- A cable trunk, just over 21 mm thick, leaves a robot's turret under the edge of a flat deck. This part shields it from knocks from outside.
- Datum: the deck's underside. The trunk's centre runs 24 to 39 mm below it.
- The deck is 4 mm thick and has two holes of 4.5 mm, 36 apart, in a line parallel to the shield. Screws can be reached from above only.
- The shield stands 10 to 20 mm outward of that line; the trunk stays more than 40 mm inward of the shield.
- Load: a push of 200 N from outside at the lower edge.
- Dry, dusty booth. No sharp edges, as fitters reach past it.
- 400 a year.

The trunk's underside lies up to about 50 mm below the deck, so the shield has to hang a little lower. I let it reach 54.

One bend does the job: S235 sheet, 4 thick and 56 wide, with a flange of 28 under the deck and a leg down. A push of 200 N at the bottom bends the leg with 200 × 50 = 10,000 N mm, or 67 MPa over a section of 56 by 4.

Nobody can hold a nut under the deck, so the flange itself is tapped M4, and the screws come from above. The same push levers the flange about its back edge, 12 mm from the screws, and pulls them with 200 × 54 / 12 = 900 N together, which is little for two M4.

The bend has an inner radius of 4, equal to the sheet. The blank is laser-cut, bent once, tapped, tumbled to take the edges off, and painted.

CAD program (CadQuery, mm):

```python
"""Cable guard. z = 0 is the flange's underside, so the deck's underside is at z = 4; +Y looks outward."""

import cadquery as cq

DECK_T = 4
GUARD_W, GUARD_BACK, GUARD_BEND, GUARD_DROP = 56, -12, 12, 50
GUARD_SCREWS = [(18, 0), (-18, 0)]
SCREW_D = 4

t = DECK_T
guard = (
    cq.Workplane("YZ")
    .polyline([
        (GUARD_BACK, 0),
        (GUARD_BEND, 0),
        (GUARD_BEND, -GUARD_DROP),
        (GUARD_BEND + t, -GUARD_DROP),
        (GUARD_BEND + t, t),
        (GUARD_BACK, t),
    ])
    .close()
    .extrude(GUARD_W / 2, both=True)
    .edges(cq.selectors.NearestToPointSelector((0, GUARD_BEND, 0)))
    .fillet(t)
    .edges(cq.selectors.NearestToPointSelector((0, GUARD_BEND + t, t)))
    .fillet(2 * t)
    .faces(">Z")
    .workplane(origin=(0, 0, DECK_T))
    .pushPoints(GUARD_SCREWS)
    .hole(SCREW_D)
)

result = guard
```
